- Carries both steered front wheels of a 20 kg robot with 20 kg of payload.
- Datum: midway between the kingpins; y forward.
- Kingpins: 12 mm spigots at (±162, 0), with a 20 mm collar below and an M10 nut on a 30 mm washer above.
- The beam rests on an upright plate's top edge, from y = −47 to −37 and x = −150 to 150. That edge has M5 threads at y = −42, x = ±30, ±90 and ±142.
- Each wheel pushes up with 100 N, 300 N in bumps, 88 mm outside its kingpin.
- When steering, each tyre's inner face passes 65 mm from its kingpin.
- 30 mm of height is free above the upright's edge, nuts included.
- Two posts, 20 mm square, rise past the beam's front edge at x = ±100, from y = 21 to 41.
- Indoors; 300 a year.

The kingpins' distance and squareness matter here; the outline needs only a laser's accuracy, though its front edge passes the posts by just 1 mm. The beam is laser-cut from 6 mm 6061-T6, and the kingpin holes are then reamed in one jig.

The worst place is the section through a kingpin hole. A bump gives 300 N × 88 mm = 26.4 N m there. The plate is 52 mm deep less the 12 mm hole, so the stress is about 110 MPa, under half of yield.

To get that depth, the beam doesn't stay a 40 mm strip. It widens backward to the upright's rear face, which also gives all six M5 screws a seat. Slanted flanks lead from there into round ends of 20 mm radius. The rear corners lie 48.5 mm from the kingpins, so the tyres pass them at any steering angle. Beam and kingpin stud together take 22 mm of the 30 mm of free height.

CAD program (CadQuery, mm):

```python
"""Front beam."""

import math
import cadquery as cq

CLEAR = {3: 3.4, 4: 4.5, 5: 5.5, 6: 6.6}
WHEELBASE = 586
KINGPIN_X = 162
KINGPIN_BEARING = (12, 24, 6)
BEAM_T = 6
BEAM_R = 20
BULKHEAD_Y = 539
UPRIGHT_T = 10
BRACE_X = 150
BEAM_FLANK = 38  # degrees behind the x axis, where the slanted flanks meet the round ends
BEAM_SCREW_X = (-142, -90, -30, 30, 90, 142)


def polar(radius, angle):
    return radius * math.cos(math.radians(angle)), radius * math.sin(math.radians(angle))


BEAM_HOLES = [(x, BULKHEAD_Y + UPRIGHT_T / 2 - WHEELBASE) for x in BEAM_SCREW_X]

heel, (flank_x, flank_y) = BULKHEAD_Y - WHEELBASE, polar(BEAM_R, -BEAM_FLANK)
beam = (
    cq.Workplane("XY")
    .moveTo(BRACE_X, heel)
    .lineTo(KINGPIN_X + flank_x, flank_y)
    .threePointArc((KINGPIN_X + BEAM_R, 0), (KINGPIN_X, BEAM_R))
    .lineTo(-KINGPIN_X, BEAM_R)
    .threePointArc((-KINGPIN_X - BEAM_R, 0), (-KINGPIN_X - flank_x, flank_y))
    .lineTo(-BRACE_X, heel)
    .close()
    .extrude(BEAM_T)
    .faces(">Z")
    .workplane(origin=(0, 0, 0))
    .pushPoints([(-KINGPIN_X, 0), (KINGPIN_X, 0)])
    .hole(KINGPIN_BEARING[0])
    .faces(">Z")
    .workplane(origin=(0, 0, 0))
    .pushPoints(BEAM_HOLES)
    .hole(CLEAR[5])
)

result = beam
```
